Closes a motor's rear end and carries bearing, encoder and power connector. Lengths run rearward from the frame joint; angles as seen from the front, top at 90 degrees.

- Frame: bore 120.4 mm, free to 5.5 mm deep, 115 x 1.5 O-ring, four M6 x 25 at (33, 59.5) and quarter turns, 6 mm dowel at (-33, 59.5), 2.5 mm proud.
- Bearing: 47 x 14 mm from 14 mm, sliding; spring washer behind needs 2 mm. Radial load 560 N. Shaft tail 16 mm.
- Coil heads: radius 56.3 mm, to 10.3 mm. Connection board, sunk in their resin: 62 mm bore, from 5.8 to 7.4 mm.
- Encoder: bore 24.1 mm, seat at 38 mm, three M3 on 55 mm from 90 degrees.
- Cover: spigot 72.9 x 3.3 mm, face at 48.3 mm on a 1 mm gasket, four M3 on 93 mm from 30 degrees.
- Plug on top, centred at 17.5 mm: 35 mm square, four M3 on 27 mm, nose 27.8 x 13 mm, O-ring. Its receptacle: 27.8 x 9 mm on a 1 mm gasket pressed to 0.8 mm, two M3 at 10.8 mm to either side and 1.5 mm rearward of its centre, and below it a sleeve 13.6 mm square and 4 mm long.
- M4 points at 18.5 mm: earth lug, radius 47 at 15 degrees; phase socket, radius 48.2 at 142.3 and 157.7 degrees.
- 20,000 yearly.

So many seats on one body call for a die casting, in A380, with a slide for the connector's bore. Turning and milling finish only the fits.

A drum of about 61 mm radius covers the coil heads, and a hub inside it holds the bearing. The bearing seat runs to 30 mm: 14 mm to the bearing, 14 mm for its width and 2 mm for the spring. Behind the drum, an 80 mm neck carries the cover, with a 24 mm pilot and three pads inside for the encoder.

The connector seat follows from its stack. Nose, receptacle and gasket need 13 + 9 + 0.8 = 22.8 mm, so the floor lies 60 mm from the axis and the face 83 mm. A recess 32 mm across and 2 mm deep takes the plug's seal.

Fins at 6 mm pitch, 2.8 mm thick at the joint and drafted to 1.7 mm at the rear, add cooling surface. They run along the shaft, the way the die opens, so they need no further slides. Long lugs support the M6 heads 11 mm behind the joint.

The part in build123d (millimetres):

```python
"""Rear bracket. z = 0 is the frame joint, and the rear lies toward -z; +y is up, toward the power connector."""

import functools
import math
from build123d import *

FLANGE = 130
DRAFT, CORE_DRAFT, CAST_BLEND = 1, 3, 1
STOCK = 0.4                                    # left on faces that are machined
LEAD_IN = 0.5
COLLAR_T = 7
SKIN_R = 63
BOSS_IN, BOSS_OUT, CREST = 27, 38, 64.5        # a boss's two flanks and its crest, from the centre planes
SHOULDER_W, SHOULDER_H = 2, 61.5               # the step on its inner flank
BOSS_BLENDS = (1, 3)
PROUD = 0.4                                    # the castings stand this much outside the frame
SCREW_AT = (33, 59.5)                          # one body screw; the others follow at quarter turns
REAR_REGISTER = 120.4
SPIGOT_L, SPIGOT_PLAY = 5, 0.04
ORING_ROOM = 1.2
ORING_GROOVE_W, ORING_AT = 2, 2.3
DOWEL_HOLE = (6.2, 3)
REAR_BEARING = (20, 47, 14)
SHAFT_GAP = 0.3
WAVE_ROOM = 2
LUG_SHORT, LUG_LONG, LUG_SHOULDER = 4, 11, 7
DRUM_R, DRUM_L, DRUM_WALL, ROOM_R = 61, 32, 3.5, 56.3
DRUM_EDGE, FIN_BLEND, SEAT_BLEND, LUG_BLEND, COLLAR_BLEND = 1, 0.8, 1.5, 2, 1.4
FIN_TIP_R, FIN_T, FIN_FIRST, FIN_PITCH, FINS, FINS_BY_SEAT = 65.5, 2.8, -34.4, 6, 10, 3
FIN_RUN_OUT, FIN_END_R = 5, 63.2               # the fins' tips slope down at the rear
NECK_R, NECK_BORE_R, NECK_END = 40, 36.5, 47.5
EAR_PCD, EAR_R, EAR_ANGLE = 93, 4.75, 30
EAR_CORE_PCD = 82
REAR_HUB_R, REAR_HUB_AT, REAR_CAP_T = 27.5, 14, 3
GUARD_AT, GUARD_RELIEF = 5, 0.9                # the hub runs on into the connection board's bore and guides the bearing in
PAD_PCD, PAD_AT, PAD_ANGLE = 55, 38, 90        # encoder pads
CENTRE_D, CENTRE_AT = 24, 40                   # encoder pilot
EARTH_R, EARTH_ANGLE, BOSS_AT = 47, 15, 18.5   # the bosses for the earth lug and the phase socket end at one level
SEAT, SEAT_TOP, SEAT_HOLES = 35, 83, 27
SEAT_AT = SEAT / 2
SEAT_RECESS, SEAT_RECESS_DEEP = 32, 2
SEAT_BORE = 28
SEAT_CORNER_R, SEAT_CORNER_TO, SEAT_COUNTERSINK = 2, 62.5, 3.8
SEAT_MARK, SEAT_MARK_SIZE = (10, -15.5), (1.5, 1)
SEAT_FLOOR, SEAT_THROAT, THROAT_R = 60, 15.4, 3.6
INSERT_SCREW_AT = (10.8, 1.5)                  # both screws lie off the middle, so that the receptacle fits one way only
PHASE_R = 37.5
PHASE_ANGLE = 150
PHASE_EARS_AT = (6.5, 10.3)
GASKET_SET = 0.8
COVER_SPIGOT_L = 3.3                           # bottoms in the neck and so sets the gasket's squeeze
TAIL_D = 16
REAR_FLOOR = REAR_HUB_AT + REAR_BEARING[2] + WAVE_ROOM
DOWN = (0, 0, -1)
ON_FLOOR = (Align.CENTER, Align.CENTER, Align.MIN)
HANGING = (Align.CENTER, Align.CENTER, Align.MAX)


def slope(length, degrees):
    return length * math.tan(math.radians(degrees))


def polar(r, degrees):
    return r * math.cos(math.radians(degrees)), r * math.sin(math.radians(degrees))


def circle_of(pcd, count, start):
    return [polar(pcd / 2, start + 360 * k / count) for k in range(count)]


def quarters(x, y):
    return [(x, y), (-y, x), (-x, -y), (y, -x)]


def square_of(pitch):
    return quarters(pitch / 2, pitch / 2)


def turned(point, degrees):
    v = Vector(*point).rotate(Axis.Z, degrees)
    return v.X, v.Y


def both_sides(x, y):
    return [(-x, y), (x, y)]


def by_header(x, y):
    """A point beside the phase socket: x along it, toward the power seat, and y outward."""
    return turned((x, PHASE_R + y), PHASE_ANGLE - 90)


BODY_SCREWS = quarters(*SCREW_AT)
DOWEL_AT = (-SCREW_AT[0], SCREW_AT[1])
COVER_SCREWS = circle_of(EAR_PCD, 4, EAR_ANGLE)
ENCODER_SCREWS = circle_of(PAD_PCD, 3, PAD_ANGLE)
EARTH_SCREW = polar(EARTH_R, EARTH_ANGLE)
PHASE_SCREWS = [by_header(*ear) for ear in both_sides(*PHASE_EARS_AT)]
INSERT_SCREWS = both_sides(*INSERT_SCREW_AT)
SEAT_FACE = Plane((0, SEAT_TOP, -SEAT_AT), x_dir=(1, 0, 0), z_dir=(0, 1, 0))


def figure(corners, plane=Plane.XY):
    """A closed figure through corners (x, y), or (x, y, radius) where they are rounded."""
    with BuildSketch(plane) as sketch:
        Polygon(*[c[:2] for c in corners], align=None)
        for x, y, radius in (c for c in corners if len(c) == 3):
            fillet(sketch.vertices().sort_by_distance((x, y, 0))[0], radius)
    return sketch.sketch


def section(corners):
    """Half a section (r, z), to be revolved about the axis."""
    return figure(corners, Plane.XZ)


def drilled(d, depth, tap=0, tap_depth=0):
    """Half the section of a blind hole below z = 0, with the drill's point and its thread at the major diameter."""
    mouth = [(tap / 2, 0), (tap / 2, -tap_depth), (d / 2, -tap_depth)] if tap else [(d / 2, 0)]
    return section([(0, 0), *mouth, (d / 2, -depth), (0, -depth - slope(d / 2, 20))])


TAP_DRILL = {2.5: 2.05, 3: 2.5, 4: 3.3, 5: 4.2, 6: 5}
PITCH = {2.5: 0.45, 3: 0.5, 4: 0.7, 5: 0.8, 6: 1}
CLEAR = {2.5: 2.9, 3: 3.4, 4: 4.5, 6: 6.6}
COVER_TAP_DEEP = 8.5
PAD_TAP_DEEP = 6.5
BOSS_TAP_DEEP = 7.5
SEAT_TAP_DEEP = 8
FLOOR_TAP_DEEP = 7


def drill_depth(size, tap_depth):
    return tap_depth + 3 * PITCH[size]


@functools.cache
def tapped_hole(size, depth):
    """What a tapped blind hole takes out, below z = 0."""
    with BuildPart() as hole:
        revolve(drilled(TAP_DRILL[size], drill_depth(size, depth), size, depth), axis=Axis.Z)
    return hole.part


def lies_at(edge, z, inner, outer):
    """Whether an edge lies at that height, between two radii."""
    return all(abs(p.Z - z) < 1e-3 and inner < math.hypot(p.X, p.Y) < outer for p in (edge @ 0, edge @ 0.5, edge @ 1))


def cored_lead(d, depth):
    """A tapered pin, below z = 0, with a mouth 0.6 under d; it cores out the screw ears, and no drill follows it."""
    with BuildPart() as pin:
        Cone(d / 2 - 0.3 - slope(depth, CORE_DRAFT), d / 2 - 0.3, depth, align=HANGING)
    return pin.part


def body_outline(grow=0.0, crest=CREST, z=0.0):
    """The outline that the bracket shares with the frame: the skin and its eight stepped bosses, blended into it."""
    skin, inner, outer, step = SKIN_R + grow, BOSS_IN - grow, BOSS_OUT + grow, SHOULDER_H + grow
    flank, (small, large) = inner - SHOULDER_W, BOSS_BLENDS
    near, far = (Vector(x, math.sqrt((skin + blend) ** 2 - x ** 2)) for x, blend in ((flank - small, small), (outer + large, large)))
    foot, toe = near.normalized() * skin, far.normalized() * skin
    with BuildSketch() as boss:
        with BuildLine():
            RadiusArc(toe, (outer, far.Y), large)
            FilletPolyline((outer, far.Y), (outer, crest), (inner, crest), (inner, step), (flank, step), (flank, near.Y), radius=0.7)
            RadiusArc((flank, near.Y), foot, small)
            Polyline(foot, foot * 0.9, toe * 0.9, toe)
        make_face()
        mirror(about=Plane.YZ)
    with BuildSketch(Plane.XY.offset(z)) as sketch:
        Circle(skin)
        with PolarLocations(0, 4):
            add(boss.sketch)
    return sketch.sketch


def spigot_cut(register, face, way):
    """(r, z) of a turned spigot with its O-ring groove, from the joint face outward; way: the side it stands on."""
    r, floor = (register - SPIGOT_PLAY) / 2, register / 2 - ORING_ROOM
    near, far = ORING_AT - ORING_GROOVE_W / 2, ORING_AT + ORING_GROOVE_W / 2
    steps = [(r, 0), (r, near), (floor, near), (floor, far), (r, far), (r, SPIGOT_L - LEAD_IN), (r - 0.3, SPIGOT_L)]
    return [(x, face + way * z) for x, z in steps]


def cast_spigot(register, face, way):
    r, end = (register - SPIGOT_PLAY) / 2 + STOCK, face + way * (SPIGOT_L + STOCK)
    foot = face + way * STOCK
    return section([(0, face), (r + 1.2, face), (r + 1.2, foot), (r + slope(SPIGOT_L, CORE_DRAFT), foot, 0.8), (r, end), (0, end)])


def boss_cores(places, z, way):
    """Pockets that core out the bosses from a joint face"""
    with BuildPart() as cores:
        with BuildSketch(Plane.XY.offset(z)):
            for x, y in places:
                inward = Vector(0, -y) if abs(y) > abs(x) else Vector(-x, 0)
                with Locations(Vector(x, y) + inward.normalized() * 1.7):
                    SlotOverall(9.4, 5.8, rotation=90 * (abs(y) > abs(x)))
        extrude(amount=COLLAR_T + STOCK, dir=way, taper=CORE_DRAFT)
    return cores.part


REAR_OPENING = TAIL_D + 2 * SHAFT_GAP
NECK_REGISTER = COVER_SPIGOT_L - GASKET_SET


def eared_outline(grow=0.0, z=0.0):
    """The outline of the neck, the gasket and the cover's flange: a circle with four screw ears."""
    with BuildSketch(Plane.XY.offset(z)) as sketch:
        Circle(NECK_R + grow)
        with PolarLocations(EAR_PCD / 2 - 6, 4, EAR_ANGLE):
            SlotCenterToCenter(12, 2 * (EAR_R + grow))
        fillet([v for v in sketch.vertices() if abs(math.hypot(v.X, v.Y) - NECK_R - grow) < 1e-4 and abs(v.Y) > 1], 2)
    return sketch.sketch


DRUM_FRONT_R = DRUM_R + slope(DRUM_L, DRAFT) / 2


def drum_r(z):
    return DRUM_FRONT_R - slope(STOCK - z, DRAFT)


def drum_section():
    """The drum with parallel fins on all four sides, blended at their roots; the power seat takes the place of most on top."""
    with BuildSketch(Plane.XY.offset(STOCK)) as sketch:
        with Locations(Rot(0, 0, 45)):
            Circle(DRUM_FRONT_R)
        for side in range(4):
            for k in range(FINS if side else FINS_BY_SEAT):
                across = FIN_FIRST + k * FIN_PITCH
                tip = min(math.sqrt(FIN_TIP_R ** 2 - across ** 2), CREST)
                with Locations(Rot(0, 0, 90 * side) * Pos(across, tip - 4)):
                    RectangleRounded(FIN_T, 8, 1)
        Rectangle(SEAT, SEAT_CORNER_TO, align=(Align.CENTER, Align.MIN))
        roots = [v for v in sketch.vertices() if abs(math.hypot(v.X, v.Y) - DRUM_FRONT_R) < 1e-4 and abs(v.X - v.Y) > 1]
        by_seat = [v for v in roots if v.Y > 0 and abs(abs(v.X) - SEAT / 2) < 1e-4]
        fillet([v for v in roots if v not in by_seat], FIN_BLEND)
        fillet([sketch.vertices().sort_by_distance(v)[0] for v in by_seat], SEAT_BLEND)
    return sketch.sketch


def long_lug():
    """The lug under a screw's head, blended into the drum on its outer flank."""
    inner, outer, r = BOSS_IN - PROUD, BOSS_OUT + PROUD, DRUM_FRONT_R - 0.05
    centre = Vector(outer + LUG_BLEND, math.sqrt((r + LUG_BLEND) ** 2 - (outer + LUG_BLEND) ** 2))
    toe = centre.normalized() * r
    with BuildSketch() as sketch:
        with BuildLine():
            RadiusArc(toe, (outer, centre.Y), LUG_BLEND)
            FilletPolyline((outer, centre.Y), (outer, FLANGE / 2), (inner, FLANGE / 2), (inner, toe.Y * 0.9), radius=0.6)
            Polyline((inner, toe.Y * 0.9), toe * 0.9, toe)
        make_face()
    return sketch.sketch


def bracket_room():
    """The room for the rear coil heads, the board and the leads, with the bearing's seat in its hub."""
    floor, hub_end, bore = -DRUM_L + DRUM_WALL, -REAR_HUB_AT + STOCK, REAR_BEARING[1] / 2 - 0.3
    return section([(0, SPIGOT_L + 1), (ROOM_R + 0.9, SPIGOT_L + 1), (ROOM_R - 0.2, floor, 0.8), (REAR_HUB_R + 0.7, floor, 2), (REAR_HUB_R, -GUARD_AT),
                    (bore + GUARD_RELIEF + 0.9, -GUARD_AT), (bore + GUARD_RELIEF + 0.5, hub_end), (bore, hub_end), (bore - 0.5, -REAR_FLOOR + STOCK, 0.8), (REAR_OPENING / 2 - 0.3, -REAR_FLOOR + STOCK),
                    (REAR_OPENING / 2 - 0.9, -CENTRE_AT), (0, -CENTRE_AT)])


def seat_pin():
    """The side core that forms the power seat's bore and its square throat, below the seat's face."""
    bore, floor = SEAT_BORE / 2 - 0.3, SEAT_FLOOR - SEAT_TOP + STOCK
    with BuildPart() as pin:
        revolve(section([(0, 2), (bore, 2), (bore - 0.45, floor, 0.8), (0, floor)]), axis=Axis.Z)
        with BuildSketch(Plane.XY.offset(floor)):
            RectangleRounded(SEAT_THROAT, SEAT_THROAT, THROAT_R)
        extrude(amount=10, dir=DOWN, taper=CORE_DRAFT)
    return SEAT_FACE.location * pin.part


@functools.cache
def bracket_casting():
    """The rear bracket as it leaves the die, which parts at the joint face."""
    end, cap, pad = -NECK_END - STOCK, -REAR_FLOOR - REAR_CAP_T, -PAD_AT - STOCK
    top, edge = SEAT_TOP + STOCK + slope(SEAT, DRAFT), DRUM_EDGE - DRUM_L
    with BuildPart() as bracket:
        extrude(drum_section(), STOCK - edge, dir=DOWN, taper=DRAFT)
        revolve(section([(FIN_END_R, edge), (FIN_TIP_R + 1, edge + FIN_RUN_OUT), (FIN_TIP_R + 1, edge)]), axis=Axis.Z, mode=Mode.SUBTRACT)
        rim = drum_r(edge) - 0.02
        revolve(section([(0, edge + 1), (rim, edge + 1), (rim - slope(DRUM_EDGE + 1, DRAFT), -DRUM_L, DRUM_EDGE - 0.1), (0, -DRUM_L)]), axis=Axis.Z)
        # The collar at the joint, blended into the drum
        extrude(body_outline(PROUD, FLANGE / 2, STOCK), LUG_SHORT + STOCK, dir=DOWN, taper=DRAFT)
        root = drum_r(-LUG_SHORT) - 0.05
        revolve(section([(root - 1, 1 - LUG_SHORT), (SKIN_R, 1 - LUG_SHORT), (SKIN_R, -LUG_SHORT), (root, -LUG_SHORT, COLLAR_BLEND),
                         (root - 0.1, -LUG_SHORT - 3), (root - 1, -LUG_SHORT - 3)]), axis=Axis.Z)
        revolve(cast_spigot(REAR_REGISTER, 0, 1), axis=Axis.Z)
        # Long lugs under the screw heads, each with its shoulder
        shoulder = figure([(BOSS_IN + 2, 50), (BOSS_IN + 2, SHOULDER_H), (BOSS_IN - SHOULDER_W, SHOULDER_H, 0.9), (BOSS_IN - SHOULDER_W, 50)])
        for lug, length in ((long_lug(), LUG_LONG), (shoulder, LUG_SHOULDER)):
            with BuildSketch(Plane.XY.offset(STOCK)):
                with PolarLocations(0, 4):
                    add(lug)
            extrude(amount=length + STOCK, dir=DOWN, taper=DRAFT)
        # Power seat
        with BuildPart(mode=Mode.PRIVATE) as seat:
            extrude(figure([(-SEAT / 2, 52), (SEAT / 2, 52), (SEAT / 2, top), (-SEAT / 2, top)], Plane.XY.offset(STOCK)), SEAT + STOCK, dir=DOWN, taper=DRAFT)
            fillet(seat.faces().sort_by(Axis.Z)[0].edges().sort_by(Axis.Y)[1:3], 2)
        add(seat.part)
        # Neck for the encoder cover, hollow, with three pads and a pilot for the encoder inside
        extrude(eared_outline(slope(NECK_END - DRUM_L + 1, 1.5), -DRUM_L + 1), NECK_END - DRUM_L + 1 + STOCK, dir=DOWN, taper=1.5)
        fillet([e for e in bracket.edges() if lies_at(e, -DRUM_L, NECK_R, EAR_PCD / 2 + EAR_R + 0.8)], CAST_BLEND)
        revolve(section([(0, end), (NECK_BORE_R - 0.4, end), (NECK_BORE_R - 1.1, -DRUM_L, 1.5), (REAR_HUB_R - 0.5, -DRUM_L), (REAR_HUB_R - 2.5, cap),
                         (CENTRE_D / 2 + 0.8, cap, 1), (CENTRE_D / 2 + 0.4, -CENTRE_AT), (0, -CENTRE_AT)]), axis=Axis.Z, mode=Mode.SUBTRACT)
        with Locations(*[(x, y, pad) for x, y in ENCODER_SCREWS]):
            Cone(3.7, 4.1, -DRUM_L + 0.5 - pad, align=ON_FLOOR)
        revolve(bracket_room(), axis=Axis.Z, mode=Mode.SUBTRACT)
        # Ribs round the hub, and bosses for the earth lug and the phase socket
        with BuildSketch(Plane.XY.offset(-DRUM_L + DRUM_WALL - 0.5)):
            with PolarLocations(42, 5, 180, 180, endpoint=True):
                Rectangle(32, 3.2)
        extrude(amount=9, taper=CORE_DRAFT)
        with Locations(*[(x, y, STOCK - BOSS_AT) for x, y in (EARTH_SCREW, *PHASE_SCREWS)]):
            Cone(4.7, 4.3, DRUM_L - DRUM_WALL - BOSS_AT + 1, align=HANGING)
        add(boss_cores(BODY_SCREWS, STOCK, DOWN), mode=Mode.SUBTRACT)
        with Locations(*[Location((x, y, end), (180, 0, 0)) for x, y in circle_of(EAR_CORE_PCD, 4, EAR_ANGLE)]):
            add(cored_lead(5, 13), mode=Mode.SUBTRACT)
        add(seat_pin(), mode=Mode.SUBTRACT)
    return bracket.part


bore, front, back = REAR_BEARING[1] / 2, SPIGOT_L + 5, -NECK_END - 5
with BuildPart() as bracket:
    add(bracket_casting())
    # Joint face and spigot
    revolve(section([(FLANGE, 0), *spigot_cut(REAR_REGISTER, 0, 1), (50, SPIGOT_L), (50, front), (FLANGE, front)]), axis=Axis.Z, mode=Mode.SUBTRACT)
    # Bearing seat and shaft opening
    revolve(section([(0, 0), (bore + GUARD_RELIEF, 0), (bore + GUARD_RELIEF, GUARD_RELIEF - REAR_HUB_AT), (bore, -REAR_HUB_AT), (bore, -REAR_FLOOR),
                     (REAR_OPENING / 2, -REAR_FLOOR), (REAR_OPENING / 2, back), (0, back)]), axis=Axis.Z, mode=Mode.SUBTRACT)
    # The neck's face and register
    revolve(section([(20, back), (55, back), (55, -NECK_END), (NECK_BORE_R + 0.3, -NECK_END), (NECK_BORE_R, -NECK_END + 0.3),
                     (NECK_BORE_R, -NECK_END + NECK_REGISTER), (20, -NECK_END + NECK_REGISTER)]), axis=Axis.Z, mode=Mode.SUBTRACT)
    # The encoder's pilot and pads
    revolve(section([(CENTRE_D / 2, back), (33, back), (33, -PAD_AT), (CENTRE_D / 2, -PAD_AT)]), axis=Axis.Z, mode=Mode.SUBTRACT)
    with Locations(*BODY_SCREWS):
        Cylinder(CLEAR[6] / 2, LUG_LONG, align=HANGING, mode=Mode.SUBTRACT)
    for holes, z, depth in ((COVER_SCREWS, -NECK_END, COVER_TAP_DEEP), (ENCODER_SCREWS, -PAD_AT, PAD_TAP_DEEP)):
        with Locations(*[Location((x, y, z), (180, 0, 0)) for x, y in holes]):
            add(tapped_hole(3, depth), mode=Mode.SUBTRACT)
    with Locations(*[(x, y, -BOSS_AT) for x, y in (EARTH_SCREW, *PHASE_SCREWS)]):
        Cylinder(6, 2, align=ON_FLOOR, mode=Mode.SUBTRACT)
        add(tapped_hole(4, BOSS_TAP_DEEP), mode=Mode.SUBTRACT)
    with Locations(DOWEL_AT):
        Cylinder(DOWEL_HOLE[0] / 2, DOWEL_HOLE[1], align=HANGING, mode=Mode.SUBTRACT)
    # Power seat: face, seal recess, bore, four countersunk M3, two more through the floor, a clocking mark and round front corners
    with Locations(SEAT_FACE):
        Box(SEAT + 4, SEAT + 4, 3, align=ON_FLOOR, mode=Mode.SUBTRACT)
        Cylinder(SEAT_RECESS / 2, SEAT_RECESS_DEEP, align=HANGING, mode=Mode.SUBTRACT)
        Cylinder(SEAT_BORE / 2, SEAT_TOP - SEAT_FLOOR, align=HANGING, mode=Mode.SUBTRACT)
        with Locations(*square_of(SEAT_HOLES)):
            add(tapped_hole(3, SEAT_TAP_DEEP), mode=Mode.SUBTRACT)
            Cone(0, SEAT_COUNTERSINK / 2, SEAT_COUNTERSINK / 2, align=HANGING, mode=Mode.SUBTRACT)
        with Locations(*[(x, y, SEAT_FLOOR - SEAT_TOP) for x, y in INSERT_SCREWS]):
            Cylinder(1.5, FLOOR_TAP_DEEP, align=HANGING, mode=Mode.SUBTRACT)
        with Locations(SEAT_MARK):
            Cylinder(SEAT_MARK_SIZE[0] / 2, SEAT_MARK_SIZE[1], align=HANGING, mode=Mode.SUBTRACT)
    with BuildSketch(SEAT_FACE):
        with Locations((0, SEAT_CORNER_R - SEAT / 2)):
            Rectangle(SEAT + 2, SEAT_CORNER_R + 1, align=(Align.CENTER, Align.MAX))
        RectangleRounded(SEAT, SEAT, SEAT_CORNER_R, mode=Mode.SUBTRACT)
    extrude(amount=SEAT_CORNER_TO - SEAT_TOP, mode=Mode.SUBTRACT)

result = bracket.part
```
